One part must hang a vehicle's drive wheel from a steering plate and house its first gear pair. Origin: on the wheel's axle at the spindle's seat; z toward the wheel, y up.

- Plate: flat face at y = 111, with six M8 at x ±23.7, z -12.3; x ±57.3, z 21.3; x ±57.3, z 68.7; two M4 at x ±47, z 45. Two 5 mm dowels at x ±56, z -13.5.
- Spindle: 44 mm spigot, 3.7 mm long, seven M8 on an 82 mm circle, leaving out the top, and one 5 mm dowel at x -40.7, y -16.8.
- Countershaft at y = 43.5: bearing 32 x 9 mm, flush with the seat.
- Gears with teeth between z -24.5 and -12.5: 74.4 mm across on the countershaft, 16.4 mm on the axle, greased. The large one's hub, 25 mm across, runs from z -27.5, in a pocket of the cover, to the bearing at z -9.
- A cover closes them at z = -27, with seven M5 at x ±48, y 43.5; x ±24, y 85.1; x ±47.2, y -27.3; x 0, y -54.5. Two 5 mm dowels at x ±53, y 13.
- Wheel: 210 mm across, z 12.5 to 77.5. Its hub, 168 mm across, starts at z 2.
- Load: 6,870 N upward at z = 45, and 1,530 N along the floor.
- 400 a year.

The wheel load acts 45 mm in front of the spindle's seat. A case that ended at the seat would be pried off the plate. So two arms run forward over the wheel, one to each side of its crown, and the foot spans z = -27 to 78. The load falls inside it and presses the joint shut. The arms' undersides slope to stay about 4 mm clear of the tyre.

This shape, with a closed gear room, suits sand casting at 400 a year. Ductile iron takes the shocks of a floor better than grey iron. Draft is 1.5° on the case, and the arms meet it in 4 mm fillets.

The gear room follows the two gears and is 15.5 mm deep, which leaves an 11.5 mm floor to carry the spindle. The seat stands 2 mm proud, so only it and the plate and cover faces need milling. The arm threads go right through, and the spigot and bearing bores are cut from the seat's side. The spindle's two upper threads go right through too, into the gear room. Their screws may reach in 11.5 mm at most, as the large gear turns 2 mm behind the floor, and they need thread locker to keep the grease in.

The part in CadQuery (millimetres):

```python
"""Bracket. The origin is on the axle at the wheel's middle, so z here is the brief's z less 45."""

import math
import cadquery as cq


def at_angle(radius, angle, centre=(0, 0)):
    return (centre[0] + radius * math.cos(math.radians(angle)), centre[1] + radius * math.sin(math.radians(angle)))


PIN_GRIP = 0.02
PITCH = {2.5: 0.45, 3: 0.5, 4: 0.7, 5: 0.8, 6: 1, 8: 1.25}  # ISO 261 coarse
TAP_DRILL = {2.5: 2.05, 3: 2.5, 4: 3.3, 5: 4.2, 6: 5, 8: 6.8}
RUN_OUT = 3  # pitches of drilled hole under a blind thread
B6002 = (15, 32, 9)
DOWEL = 5
DOWEL_DEEP = 9
DOWEL_SEAT = DOWEL - PIN_GRIP
WHEEL_D = 210
AXLE_Z = WHEEL_D / 2
PLATE_LOW = 216
INNER_PCD = 124
BRACKET_HOLES = [at_angle(INNER_PCD / 2, side * a) for a in (157.5, 112.5, 67.5) for side in (1, -1)]
BRACKET_DOWELS = [(-58.5, 56), (-58.5, -56)]
TRAY_HOLES = [(0, 47), (0, -47)]
FIRST_MODULE, MOTOR_TEETH, GEAR_TEETH = 1, 14, 73
COUNTER_Y = FIRST_MODULE * (MOTOR_TEETH + GEAR_TEETH) / 2
COUNTER_AT = (0, COUNTER_Y)
CASE_FACE, CASE_WALL, CASE_FLOOR, CASE_BACK = -45, -47, -56.5, -72  # spindle's seat, parting, floor of the gear room, cover's seat
CASE_TOP, CASE_R, CASE_HALF, DRAFT = PLATE_LOW - AXLE_Z, 61, 73, 1.5
CASE_PAD, ARM_ROOT_R = [((0, 0), 58), ((0, 11), 55)], 4  # the spindle's seat closes all round the countershaft's bearing
ROOM_R, ROOM_NECK_R = 41, 22
ARM, ARM_END = [(42, 102), (66, 87), (72, 87), (72, CASE_TOP), (42, CASE_TOP)], 33
SPIGOT_D, SPIGOT_L, SHAFT_WAY_D, COUNTER_WAY_D = 44, 4, 28, 27
SPINDLE_HOLES = [at_angle(41, 135 + 45 * k) for k in range(7)]
SPINDLE_DOWEL = at_angle(44, 202.5)
SPINDLE_THREAD, CASE_THREAD, BRACKET_THREAD, ARM_THREAD, TRAY_THREAD = 14, 11, 16, 25, 6.5
CASE_HOLES = [at_angle(48, a, COUNTER_AT) for a in (0, 60, 120, 180)] + [at_angle(54.5, a) for a in (210, 270, 330)]
CASE_DOWELS = [(53, 13), (-53, 13)]


def tangent_angle(a, b):
    """The way from the centres of two discs (centre, radius) to their common tangent, on the right going from a to b."""
    (p, r), (q, s) = a, b
    return math.degrees(math.atan2(q[1] - p[1], q[0] - p[0]) - math.acos((r - s) / math.dist(p, q)))


def band(discs, z=0):
    """The outline of a band drawn anticlockwise round discs (centre, radius)."""
    ways = [tangent_angle(a, b) for a, b in zip(discs, discs[1:] + discs[:1])]
    outline = cq.Workplane("XY", origin=(0, 0, z)).moveTo(*at_angle(discs[0][1], ways[-1], discs[0][0]))
    for k, (centre, radius) in enumerate(discs):
        if k:
            outline = outline.lineTo(*at_angle(radius, ways[k - 1], centre))
        middle = ways[k - 1] + (ways[k] - ways[k - 1]) % 360 / 2
        outline = outline.threePointArc(at_angle(radius, middle, centre), at_angle(radius, ways[k], centre))
    return outline.close().val()


def drafted(discs, start, end, less):
    """A solid band round discs at the height start, smaller by less all round at the height end."""
    smaller = [(centre, radius - less) for centre, radius in discs]
    return cq.Workplane(obj=cq.Solid.makeLoft([band(discs, start), band(smaller, end)], True))


def lean(height, draft=DRAFT):
    return height * math.tan(math.radians(draft))


def drilled(part, plane, points, diameter, depth):
    return part.copyWorkplane(plane).pushPoints(points).hole(diameter, depth)


def tapped(part, plane, points, size, depth):
    part = drilled(part, plane, points, size, depth)
    return drilled(part, plane, points, TAP_DRILL[size], depth + RUN_OUT * PITCH[size])


def bracket_casting():
    """The bracket before its holes."""
    top = CASE_TOP + 6
    side_view = [((0, 0), CASE_R), ((CASE_HALF - 4, top - 4), 4), ((4 - CASE_HALF, top - 4), 4)]
    gear_room = [((0, 0), ROOM_NECK_R), (COUNTER_AT, ROOM_R)]

    root = [(x, top - 1 if y == CASE_TOP else y) for x, y in ARM]
    arm = (
        cq.Workplane("XY", origin=(0, 0, CASE_WALL))
        .placeSketch(cq.Sketch().polygon(root + root[:1]).vertices().fillet(3))
        .extrude(ARM_END - CASE_WALL, taper=1)
    )
    arms = (
        cq.Workplane("XY", origin=(0, 0, CASE_WALL))
        .rect(4 * CASE_HALF, 4 * CASE_TOP)
        .extrude(-1)
        .union(arm)
        .union(arm.mirror("YZ"))
        .edges(cq.selectors.BoxSelector((-80, 80, CASE_WALL - 0.1), (80, 120, CASE_WALL + 0.1)))
        .fillet(ARM_ROOT_R)
        .intersect(drafted(side_view, CASE_WALL, ARM_END + 1, lean(ARM_END + 1 - CASE_WALL, 1)))
    )

    return (
        drafted(side_view, CASE_WALL, CASE_BACK, lean(CASE_WALL - CASE_BACK))
        .union(drafted(CASE_PAD, CASE_WALL, CASE_FACE, 0.4 * (CASE_FACE - CASE_WALL)))
        .edges(cq.selectors.BoxSelector((-60, -60, CASE_WALL - 0.1), (60, 70, CASE_WALL + 0.1), boundingbox=True))
        .fillet(2)
        .union(arms)
        .cut(drafted(gear_room, CASE_BACK, CASE_FLOOR, lean(CASE_FLOOR - CASE_BACK)))
        .edges(cq.selectors.BoxSelector((-80, -80, CASE_FLOOR - 0.1), (80, 120, CASE_FLOOR + 0.1)))
        .fillet(2)
        .cut(cq.Workplane("ZX", origin=(0, CASE_TOP, 0)).rect(4 * CASE_HALF, 4 * CASE_HALF).extrude(10))
    )


face = cq.Workplane("XY", origin=(0, 0, CASE_FACE))
back = cq.Workplane(cq.Plane(origin=(0, 0, CASE_BACK), xDir=(1, 0, 0), normal=(0, 0, -1)))  # its y runs down
case_top = cq.Workplane("ZX", origin=(0, CASE_TOP, 0))  # places on it are pairs (z, x)

bracket = bracket_casting()
bracket = drilled(bracket, face, [(0, 0)], SPIGOT_D, SPIGOT_L)
bracket = drilled(bracket, face, [(0, 0)], SHAFT_WAY_D, CASE_FACE - CASE_FLOOR)
bracket = drilled(bracket, face, [COUNTER_AT], B6002[1], B6002[2])
bracket = drilled(bracket, face, [COUNTER_AT], COUNTER_WAY_D, CASE_FACE - CASE_FLOOR)
bracket = tapped(bracket, face, SPINDLE_HOLES, 8, SPINDLE_THREAD)
bracket = drilled(bracket, face, [SPINDLE_DOWEL], DOWEL_SEAT, DOWEL_DEEP)
bracket = tapped(bracket, back, [(x, -y) for x, y in CASE_HOLES], 5, CASE_THREAD)
bracket = drilled(bracket, back, [(x, -y) for x, y in CASE_DOWELS], DOWEL_SEAT, DOWEL_DEEP)
bracket = tapped(bracket, case_top, BRACKET_HOLES[:2], 8, BRACKET_THREAD)
bracket = drilled(bracket, case_top, BRACKET_HOLES[2:], 8, ARM_THREAD)
bracket = tapped(bracket, case_top, TRAY_HOLES, 4, TRAY_THREAD)
bracket = drilled(bracket, case_top, BRACKET_DOWELS, DOWEL_SEAT, DOWEL_DEEP)

result = bracket
```
